Wing panels of a field-assembled drone are pushed onto the boom and must lock by themselves. You're designing the pin that gets caught.

It is bonded into a nylon rib, in a bore of 8.1 mm that is 22 mm deep. From the rib's face (z = 0) it enters an 8.3 mm hole in the boom's fitting, which ends at z = 47. A sprung plate, 8 mm thick, is centred there at z = 27.1. Its 9.6 mm eye has its lower edge 2.8 mm from the pin's axis when locked. The pin must push the plate down as it enters; 2 mm of travel brings the eye concentric with the pin, which releases it.

The pin only holds the panel against sliding off, with up to 150 N (5 kg at 3 g). Other pins take lift and twist. It gets wet, gritty and used daily. We need 120 a year.

A round pin with a groove is a lathe part, and 303 stainless turns cleanly and stands the wet. The shank is 8 mm, to fit both bores.

The groove is 5.5 mm across and runs from z = 22.8 to 31.4. That gives the 8 mm plate 0.3 mm on each side. The eye's edge then sits 1.2 mm behind the shoulder. At 150 N the groove's 23.8 mm² sees about 6 MPa of straight pull. The plate catches the shoulder on one side only, about 3.4 mm off the axis, and that bends the groove with 510 N mm, or another 31 MPa. The sum stays under 40 MPa, where 303 yields above 200 MPa, so the catch depth sets the diameter and not the strength.

The nose tapers from 8 to 4 mm over 7 mm. Its tip, 2 mm in radius, passes the waiting edge at 2.8 mm, and the cone then presses the plate down. The pin ends at z = 40.4, clear of the hole's end.

The bonded end has two ring grooves, 2 mm wide and 0.6 mm deep, which key the glue against pulling out.

The model, in CadQuery:

```python
"""Latch pin."""

import cadquery as cq

STUB = 75
GLUE = 0.1
PIN_D = 8
GROOVE_D = 5.5
PIN_SEAT = 22
LATCH_X = 48
SLIDER_T = 8


def latch_pin_profile():
    """(radius, z) from the bonded end to the nose; z = 0 is the rib's face."""
    r, groove = PIN_D / 2, STUB - LATCH_X + GLUE
    near, far = groove - SLIDER_T / 2 - 0.3, groove + SLIDER_T / 2 + 0.3
    keys = [p for z in (-17, -9) for p in ((r, z), (r - 0.6, z), (r - 0.6, z + 2), (r, z + 2))]
    return [(r, -PIN_SEAT), *keys, (r, near), (GROOVE_D / 2, near), (GROOVE_D / 2, far), (r, far), (r, far + 2), (2, far + 9)]


profile = latch_pin_profile()
pin = (
    cq.Workplane("XZ")
    .polyline([(0, profile[0][1]), *profile, (0, profile[-1][1])])
    .close()
    .revolve(360, (0, 0, 0), (0, 1, 0))
)

result = pin
```
